Background: a servo motor bends a robot's wrist through a long shaft. This pinion is the first gear after the motor.

Distances are from the floor of the motor shaft's bore.
- The bore is 14 mm wide and 18 mm deep. A 3 mm cross hole passes through the shaft at 10 mm.
- The mating gear has module 1, 119 teeth and a 20° pressure angle. It lies 68 mm off the axis, and its teeth run from 37 to 49 mm.
- The pinion reaches it through a 30 mm hole in the housing wall.
- Torque 3.5 N m steady and 9.1 N m peak, both ways, at up to 4,500 rpm.
- Gear oil; 1,000 a year.

Module 1 and 68 mm centres leave 17 teeth, a 7:1 step with no undercut. The teeth are 14 mm wide, 1 mm beyond the gear on each side, so small errors along the axis cost no contact.

The shank stays 13.98 mm from the bore's floor right up to the teeth, with no shoulder. It bottoms in the motor, which sets its depth, and has no step to crack. The peak tooth force is 9.1 / 0.0085 = 1,070 N, or 1,140 N with its radial part. Acting 25 mm beyond the bore's mouth, it bends the shank with about 106 MPa.

A 3 mm pin through the shank carries the torque if the bond in the bore lets go: 650 N on each side, or 92 MPa in shear. The shank already sits on the bore's floor when the pin goes in, and with two 3 mm holes an error of a few hundredths in the place of either would keep it out. The pinion's own hole is therefore 3.3 mm, which allows 0.15 mm each way; the motor shaft's hole stays at 3 mm and grips the pin. If the bond lets go, the pinion then slips by about 1.2° either way before the pin holds it.

I turn the pinion from 16MnCr5 bar, drill the cross hole, hob the teeth and case-harden it. Only the shank is ground. The flanks stay as hardened, which saves grinding the teeth.

CAD program (CadQuery, mm):

```python
"""Axis 5 pinion."""

from math import acos, cos, degrees, pi, radians, sin, tan
import cadquery as cq

EDGE = 0.5  # lead-in on seats and shaft ends
SLIP = -0.04
PLAY = 0.1  # of a mesh at its drawn centres

MODULE = 1
COUNT = 17
START = 36
WIDTH = 14
TIP = MODULE * (COUNT + 2)
SHANK = 14
SHANK_PIN = 10
SHANK_HOLE = 3.3  # 0.15 clear all round the 3 mm pin, which the motor shaft grips

PRESSURE = radians(20)


def polar(r, angle):
    return r * cos(radians(angle)), r * sin(radians(angle))


def involute(a):
    return tan(a) - a


def half_tooth(r):
    """Half the angle that an involute tooth spans at radius r."""
    base = MODULE * COUNT / 2 * cos(PRESSURE)
    return (pi / 2 - PLAY / 2 / MODULE) / COUNT + involute(PRESSURE) - involute(acos(min(1, base / r)))


def spur_outline(plane):
    """Involute teeth, the first of them on +x."""
    root, tip = TIP / 2 - 2.25 * MODULE, TIP / 2
    foot = MODULE * COUNT / 2 * cos(PRESSURE)

    def at(k, r, side):
        return polar(r, 360 * k / COUNT + side * degrees(half_tooth(r)))

    def flank(k, share, side):
        return at(k, foot + share * (tip - foot), side)

    outline = plane.moveTo(*at(-1, root, 1))
    for k in range(COUNT):
        outline = (
            outline.lineTo(*at(k, root, -1))
            .lineTo(*at(k, foot, -1))
            .threePointArc(flank(k, 0.1, -1), flank(k, 0.3, -1))
            .threePointArc(flank(k, 0.6, -1), flank(k, 1, -1))
            .lineTo(*at(k, tip, 1))
            .threePointArc(flank(k, 0.6, 1), flank(k, 0.3, 1))
            .threePointArc(flank(k, 0.1, 1), flank(k, 0, 1))
            .lineTo(*at(k, root, 1))
        )
    return outline.close()


shank = (
    cq.Workplane("XY")
    .circle((SHANK + SLIP / 2) / 2)
    .extrude(START)
    .faces("<Z")
    .chamfer(EDGE)
)
pin_hole = (
    cq.Workplane("YZ")
    .center(0, SHANK_PIN)
    .circle(SHANK_HOLE / 2)
    .extrude(SHANK, both=True)
)
teeth = spur_outline(cq.Workplane("XY", origin=(0, 0, START))).extrude(WIDTH)

result = shank.cut(pin_hole).union(teeth)
```
